Please design the rail that carries a sliding tray in a vacuum chamber, one on each side wall. The walls are stainless steel 304, 140 mm apart and flat for 240 mm from the rear wall. All lengths below start at that rear wall.

The tray is 2 mm sheet, 230 mm long and 128 mm wide. Pushed in, it touches the rear wall, and from 6 to 69.5 mm it is 135 mm wide. Its upturned ends, 116 mm wide, pass between the rails.

After 150 mm of travel the wide part meets a 3 mm pin in each rail. The pin stands at 221 mm, 4 mm from the side wall, and rises 1.6 mm above the tray's underside. The tray is then lifted over the pins and taken out, one-handed and in gloves.

Worst load: 20 N on the front edge of the drawn-out tray, at 380 mm. Vacuum and oxygen plasma; walls up to 75 °C. 400 a year.

The tray must slide, stop and then lift out, so the groove has to be close in the middle and higher toward the front. I mill it into 10 x 12 mm flat bar of stainless steel 304, 220 mm long, which is welded to the wall.

The groove is 8 mm deep. The two groove bottoms are then 136 mm apart and leave the tray's wide part 0.5 mm a side. In the middle the groove is 2.5 mm high. For 80 mm from the end it is 4 mm high, so the tray can rise 2 mm, enough for the 1.6 mm pin. The drawn-out tray reaches only 74 mm into the rail, all within that stretch. The last 5 mm flare to 7 mm, to help a gloved hand find the groove.

The tray's tail lifts with 20 x 155 / 69 = 45 N, or 22 N a rail. On 10 mm of the 3.25 mm upper lip that is about 10 MPa.

Both ends are alike and both have a pin hole, so one part serves either side.

The model, in CadQuery:

```python
"""Tray rail. Welded to the wall at x = 0; the tray lies on z = 0; y = 0 is the rail's middle, 120 mm from the rear wall. It serves either side: the stop pin goes in the hole that comes to the front."""

import cadquery as cq

SIDES = (-1, 1)
TRAY_RAIL_W = 10
TRAY_RAIL_H = 12
TRAY_RAIL_L = 220
TRAY_SLOT = 2.5
TRAY_SLOT_DEPTH = 8
TRAY_FLARE, TRAY_FLARE_L, TRAY_LIFT_L = 1.5, 5, 80
TRAY_PIN_D = 3
TRAY_PIN_X = 4
TRAY_PIN_Y = 101
DOWEL_FIT = 0.02


def tray_slot_end(s):
    """Floor and roof of one end of a rail's slot, from the mouth inward, as (y, z): the roof is raised, so that the tray can be lifted over its stop."""
    floor = [(0, -TRAY_FLARE), (TRAY_FLARE_L, 0)]
    roof = [(0, TRAY_SLOT + 2 * TRAY_FLARE), (TRAY_FLARE_L, TRAY_SLOT + TRAY_FLARE), (TRAY_LIFT_L, TRAY_SLOT + TRAY_FLARE), (TRAY_LIFT_L + 2 * TRAY_FLARE_L, TRAY_SLOT)]
    return [[(s * (TRAY_RAIL_L / 2 - y), z) for y, z in wall] for wall in (floor, roof)]


(floor_a, roof_a), (floor_b, roof_b) = [tray_slot_end(s) for s in SIDES]
slot = (
    cq.Workplane("YZ", origin=(TRAY_RAIL_W - TRAY_SLOT_DEPTH, 0, 0))
    .polyline(roof_a + roof_b[::-1] + floor_b + floor_a[::-1])
    .close()
    .extrude(TRAY_SLOT_DEPTH)
)
pin_holes = (
    cq.Workplane("XY")
    .pushPoints([(TRAY_PIN_X, s * TRAY_PIN_Y) for s in SIDES])
    .circle((TRAY_PIN_D - DOWEL_FIT) / 2)
    .extrude(-TRAY_RAIL_H)
)
rail = (
    cq.Workplane("XY", origin=(0, 0, TRAY_SLOT / 2))
    .box(TRAY_RAIL_W, TRAY_RAIL_L, TRAY_RAIL_H, centered=(False, True, True))
    .cut(slot)
    .cut(pin_holes)
)

result = rail
```
